- Job: one of two lugs that hold the foot of a glass lifter's lift cylinder in its welded steel chassis.
- Datum: axis of the 35 mm cross pin.
- Floor plate: top face 47 mm below.
- Cross plate: rear face 65 mm ahead, rising to 145 mm above.
- Bulkhead: front face 111 mm behind at floor level, leaning back 13° and running far up.
- Cylinder: 101 mm wide eye on the pin; 102 mm barrel, starting 40 mm above the pin. The lug's inner face is 52 mm from the cylinder's centre plane.
- A 5 mm spring pin, parallel to the cross pin and 23 mm ahead of it, stops the cross pin turning.
- Load: 67 kN per lug, mainly downward, 2° to 10° off vertical.
- Outdoors, wet and dirty.
- 400 a year.

The load is a heavy downward push close to the floor, with three chassis plates in reach, so the lug is a gusset that touches all of them. It is laser cut from 20 mm S355 and welded in. The 35 mm bore is finished afterwards, in line with its partner, because welding would pull two finished holes apart.

At 20 mm thick the bore sees 67,000 / (35 × 20) = 96 MPa, which S355 carries easily. The bottom edge stands on the floor plate. The front edge runs up the cross plate to 35 mm above the pin. The rear edge follows the bulkhead's 13° lean to 235 mm, giving a weld nearly 290 mm long to spread the thrust. Between them the top edge runs level under the barrel, then turns up through a 20 mm radius and climbs behind it, and the lug is 40 mm wide at its top. The 5 mm hole for the spring pin is 23 mm ahead of the bore. It is too small to laser cleanly through plate this thick, so it is drilled, measured from the finished bore.

The barrel is why the top edge starts so low. A lug that stood beside it would have a gap of 52 − 51 = 1 mm a side, but the eye can slide (104 − 101) / 2 = 1.5 mm, so the barrel would rub on the lug before the eye met it. At 35 mm above the pin the edge ends 40 − 35 = 5 mm below the barrel, and the eye meets the lug first. That leaves 35 − 17.5 = 17.5 mm of steel over the bore, which is enough because the load pushes down, away from it.

The model, in CadQuery:

```python
"""Cylinder lug."""

from math import asin, atan2, cos, degrees, dist, radians, sin, tan
import cadquery as cq

CAP = {50: (64, 8, 10), 35: (48, 6, 8), 30: (48, 6, 8), 20: (32, 5, 6)}  # by the pin: diameter, thickness, screw
KEEPER_D = 5
FLOOR_Z = 130
FLOOR_T = 8
BULKHEAD_T = 8
SOLE = FLOOR_Z + FLOOR_T
CROSS_X = 1060
CROSS_T = 25
PIVOT = (1630, 1255)
LEAN = 13
COLUMN_D = 200
LIFT_FOOT = (1150, 185)


def polar(r, angle, centre=(0, 0)):
    return centre[0] + r * cos(radians(angle)), centre[1] + r * sin(radians(angle))


def bearing(a, b):
    return degrees(atan2(b[1] - a[1], b[0] - a[0]))


def column_x(z, offset):
    """x at height z of the line that leans with the column, offset behind its middle."""
    return PIVOT[0] - (PIVOT[1] - z) * tan(radians(LEAN)) + offset / cos(radians(LEAN))


def keeper_x(size):
    return 1 - CAP[size][0] / 2


face = -COLUMN_D / 2 - BULKHEAD_T
low = LIFT_FOOT[1] + 35  # the top edge passes under the cylinder's barrel, which starts 40 above the pin
tip = (column_x(420, face) - 40, 420)
hollow_r = 20
hollow = (LIFT_FOOT[0] + 45, low + hollow_r)
heading = bearing(tip, hollow) + degrees(asin(hollow_r / dist(tip, hollow)))  # from the tip, tangent to the hollow

result = (
    cq.Workplane("XZ", origin=(-LIFT_FOOT[0], 0, -LIFT_FOOT[1]))
    .moveTo(CROSS_X + CROSS_T, SOLE)
    .lineTo(column_x(SOLE, face), SOLE)
    .lineTo(column_x(420, face), 420)
    .lineTo(*tip)
    .lineTo(*polar(hollow_r, heading + 90, hollow))
    .tangentArcPoint((hollow[0], low), relative=False)
    .lineTo(CROSS_X + CROSS_T, low)
    .close()
    .moveTo(*LIFT_FOOT)
    .circle(35 / 2)
    .moveTo(LIFT_FOOT[0] + keeper_x(35), LIFT_FOOT[1])
    .circle(KEEPER_D / 2)
    .extrude(10, both=True)
)
```
